Needed: the moving plate of a spring-applied holding brake in a servo motor. Springs press it against a friction disc; a magnet pulls it back by 0.15 mm when new and 0.3 mm when worn.

The magnet's face has two ring poles, 24.5 to 42 mm and 57 to 76 mm in diameter. Six springs of 77 N each push from pockets at 33.25 mm radius. On the other side the disc rubs between 24 and 30.5 mm radius. Three fixed spacers, 6.5 mm across, stand at 34.5 mm radius, 120° apart. They must stop the plate from turning under up to 5.7 N m and still let it slide. Their play shows up as lost motion at the shaft, so keep it near 0.1 mm.

The shaft through the middle is 23 mm. The housing's bore is about 78 mm. Yearly quantity is 12,000.

The plate carries the magnet's flux and needs three accurate notches. Sintered steel does both: the die sizes the notches, and only the two faces are ground.

The outline matches the magnet, 76 mm outside and 24.5 mm inside, so both poles are covered except at the notches, and the shaft runs clear by 0.75 mm. The notches are 6.6 mm wide for the 6.5 mm spacers. At 34.5 mm radius that play is 0.1 / 34.5 rad, or 0.17°. They are open at the rim, with the corners rounded to 1.5 mm. If one spacer took all the torque, it would see 5.7 / 0.0345 = 165 N.

Thickness is 5.8 mm. Flux from the inner pole's 914 mm² turns outward through 2π × 21 × 5.8 = 765 mm², so the plate runs 1.2 times as dense as the pole. It saturates first, which I accept for a lighter plate that moves faster.

The part in FreeCAD (millimetres):

```python
"""Brake armature."""

import math

import FreeCAD as App
import Part
from FreeCAD import Vector

YOKE_D = 76
YOKE_BORE = 24.5
BRAKE_R = 34.5
ARMATURE_T = 5.8
ARMATURE_CORNER = 1.5
SPACER_D = 6.5
SPACER_PLAY = 0.1

Z = Vector(0, 0, 1)

# The disc's seam lies at 180 degrees, where a slot removes it
armature = Part.makeCylinder(YOKE_D / 2, ARMATURE_T).rotated(Vector(), Z, 180)

# Slots for the spacers, open to the rim
slot_w = SPACER_D + SPACER_PLAY
slot = Part.makeCylinder(slot_w / 2, ARMATURE_T, Vector(BRAKE_R, 0, 0)).fuse(
    Part.makeBox(YOKE_D / 2 + SPACER_D - BRAKE_R, slot_w, ARMATURE_T, Vector(BRAKE_R, -slot_w / 2, 0))
).removeSplitter()
for angle in (60, 180, 300):
    armature = armature.cut(slot.rotated(Vector(), Z, angle))

# Upright edges where the slots meet the rim
corners = [e for e in armature.Edges
           if math.hypot(e.CenterOfMass.x, e.CenterOfMass.y) > YOKE_D / 2 - 0.1]
armature = armature.makeFillet(ARMATURE_CORNER, corners)

armature = armature.cut(Part.makeCylinder(YOKE_BORE / 2, ARMATURE_T))

result = armature
Part.show(result)
```
